This body screws a flameproof cable gland into an enclosure and carries its other parts. Heights are from its lower end.

- Wall: M20 x 1.5 up to 15 mm, no undercut; a 1.5 mm washer lies under the shoulder.
- Passes a 14.2 mm cable sheath.
- Rubber seal: 21.8 mm rim standing at 28.3, foot bored 19.4. Its sleeve hangs to 22.3 and swells to 16 mm.
- Armour cone: seats at 38.4 on 36 pointed 90° face teeth, between diameters 21.8 and 24.6; 2.9 kN; must not turn.
- Clamp nut: M27 x 1. Its thread starts at 33.5 and descends to 30.9. Below the thread is a plain 27.2 bore, whose edge descends from 27.3 to 24.7. Keep water out here.
- Explosion 30 bar; earth fault 3.06 kA for 1 s.
- Spanner-held, 38 mm across at most.
- 50,000 a year.

The body must conduct, hold pressure and carry fine threads, so it is free-cutting brass. It is sawn from 30 mm hexagon bar, turned from both ends and nickel plated.

The bore is 14.5 mm. A 19 mm recess gives the swollen sleeve room, and its upper edge leaves a ledge for the seal's foot in the 21.8 mm chamber. A bevel at the chamber's mouth leads the rubber in.

The entry thread runs out in its last 1.5 mm, inside the washer. Its weakest section, 18 over 14.5 mm, is 89 mm²: 34 A/mm² in the fault.

A groove 24.8 mm in diameter and 2 mm wide takes a bought O-ring of 1.5 mm cord and squeezes it 20% against the 27.2 bore. Plain collars either side keep it off the thread, which starts at 30.5, just below the nut's lowest thread.

The tooth roots are tilted 2.5°, so that the flanks bear over their whole width. A 90° cutter mills them.

CAD program (FreeCAD, mm):

```python
"""Entry body."""

from math import cos, radians, tan

import FreeCAD as App
import Part
from FreeCAD import Vector

FLATS, CORNERS_D = 30, 33  # ISO 272 hexagon, corners turned off
SKIRT_D, NECK_D = 29.8, 26.2
BEVEL_UNDER, BEVEL_OVER = [(CORNERS_D - SKIRT_D) / 2 * tan(radians(angle)) for angle in (30, 20)]
BLEND, EDGE = 0.8, 0.3  # radius at the foot of a neck, edge break
CLAMP_D = 27
THREAD_CHAMFER = 0.7
SLOPE = tan(radians(30))  # the recess's lower end and the chamber's lead-in
LEAD_IN = 0.6  # length of the chamfers that rubber passes
INNER_BORE = 14.5
ENTRY_D = 20
ENTRY_L = 15
PILOT_D, PILOT_L = 18, 0.6
SHOULDER_D = 26.8
ENTRY_HEX_Z, ENTRY_HEX_TOP, BAND_TOP = 16.5, 22.5, 26.7
MARKS, MARK_Z, MARK_W, MARK_DEPTH = 54, 24, 0.25, 0.1  # straight knurl round the band
DELUGE_D, DELUGE_Z, DELUGE_W = 24.8, 27.6, 2  # the O-ring's groove, between two plain collars
CLAMP_THREAD_TOP = 37.1
ENTRY_NOSE_D = CLAMP_D - 2 * THREAD_CHAMFER
CHAMBER_D = 21.8  # holds the inner seal's rim
RECESS_D, RECESS_Z = 19, 18.5  # room for the seal's sleeve, stretched over the thickest sheath
TEETH, TEETH_Z, TOOTH_STOCK = 36, 38.4, 0.6  # count, middle plane, and each turned face beyond it
TOOTH_TILT = 90 / TEETH  # of each root, so that the flanks bear over their whole width
ENTRY_H = TEETH_Z + TOOTH_STOCK
SPIGOT_L = 5.5
HEM_L = 4
CONE_AT = TEETH_Z - TOOTH_STOCK - SPIGOT_L
LEDGE_Z = CONE_AT - HEM_L


def rise(outer_d, inner_d, slope=SLOPE):
    """Height of a sloped face between two diameters."""
    return (outer_d - inner_d) / 2 * slope


def prism(points, direction):
    """Closed polygon through the points, extruded."""
    return Part.Face(Part.makePolygon(points + points[:1])).extrude(direction)


def turned(*points):
    """Solid of revolution about Z, from the (diameter, height) corners of its half section."""
    corners = [Vector(d / 2, 0, z) for d, z in points]
    section = Part.Face(Part.makePolygon(corners + corners[:1]))
    return section.revolve(Vector(0, 0, 0), Vector(0, 0, 1), 360)


def tooth_gaps(from_d):
    """Radial vee grooves about the teeth's middle plane, open upward."""
    depth = 3 * TOOTH_STOCK
    x = from_d / 2
    gap = prism([Vector(x, 0, 0), Vector(x, depth, depth), Vector(x, -depth, depth)],
                Vector((CLAMP_D - from_d) / 2, 0, 0))
    tilt = App.Rotation(Vector(0, 1, 0), TOOTH_TILT)
    gaps = []
    for k in range(TEETH):
        turn = App.Rotation(Vector(0, 0, 1), k * 360 / TEETH)
        gaps.append(gap.transformed(App.Placement(Vector(0, 0, TEETH_Z), turn * tilt).toMatrix()))
    return gaps


deluge_top = DELUGE_Z + DELUGE_W

corner_r = FLATS / 2 / cos(radians(30))
hexagon = prism([App.Rotation(Vector(0, 0, 1), 60 * k).multVec(Vector(corner_r, 0, 0)) for k in range(6)],
                Vector(0, 0, ENTRY_H))
outside = turned(
    (0, 0), (PILOT_D, 0), (PILOT_D, PILOT_L), (ENTRY_D, PILOT_L + rise(ENTRY_D, PILOT_D, 1)), (ENTRY_D, ENTRY_L),
    (SHOULDER_D, ENTRY_L), (SHOULDER_D, ENTRY_HEX_Z), (SKIRT_D, ENTRY_HEX_Z), (CORNERS_D, ENTRY_HEX_Z + BEVEL_UNDER),
    (CORNERS_D, ENTRY_HEX_TOP - BEVEL_OVER), (SKIRT_D, ENTRY_HEX_TOP), (NECK_D, ENTRY_HEX_TOP), (NECK_D, BAND_TOP),
    (CLAMP_D, BAND_TOP + rise(CLAMP_D, NECK_D, 1)), (CLAMP_D, DELUGE_Z), (DELUGE_D, DELUGE_Z), (DELUGE_D, deluge_top),
    (CLAMP_D, deluge_top), (CLAMP_D, CLAMP_THREAD_TOP), (ENTRY_NOSE_D, CLAMP_THREAD_TOP + THREAD_CHAMFER),
    (ENTRY_NOSE_D, ENTRY_H), (0, ENTRY_H))
neck_foot = [e for e in outside.Edges
             if isinstance(e.Curve, Part.Circle)
             and abs(e.Curve.Radius - NECK_D / 2) < 1e-4
             and abs(e.Curve.Center.z - ENTRY_HEX_TOP) < 1e-4]
outside = outside.makeFillet(BLEND, neck_foot)
body = hexagon.common(outside)

# Cable bore, recess, ledge and seal chamber
bore = turned(
    (0, 0), (INNER_BORE + 2 * EDGE, 0), (INNER_BORE, EDGE), (INNER_BORE, RECESS_Z - rise(RECESS_D, INNER_BORE)),
    (RECESS_D, RECESS_Z), (RECESS_D, LEDGE_Z), (CHAMBER_D, LEDGE_Z), (CHAMBER_D, ENTRY_H - LEAD_IN),
    (CHAMBER_D + 2 * LEAD_IN * SLOPE, ENTRY_H), (0, ENTRY_H))
body = body.cut(bore)
body = body.cut(tooth_gaps(RECESS_D))

# Axial marks round the band
mark = prism([Vector(NECK_D / 2 - MARK_DEPTH, 0, MARK_Z),
              Vector(NECK_D / 2 + MARK_DEPTH, -MARK_W, MARK_Z),
              Vector(NECK_D / 2 + MARK_DEPTH, MARK_W, MARK_Z)],
             Vector(0, 0, BAND_TOP - MARK_Z))
body = body.cut([mark.rotated(Vector(0, 0, 0), Vector(0, 0, 1), k * 360 / MARKS) for k in range(MARKS)])

result = body.removeSplitter()
Part.show(result)
```
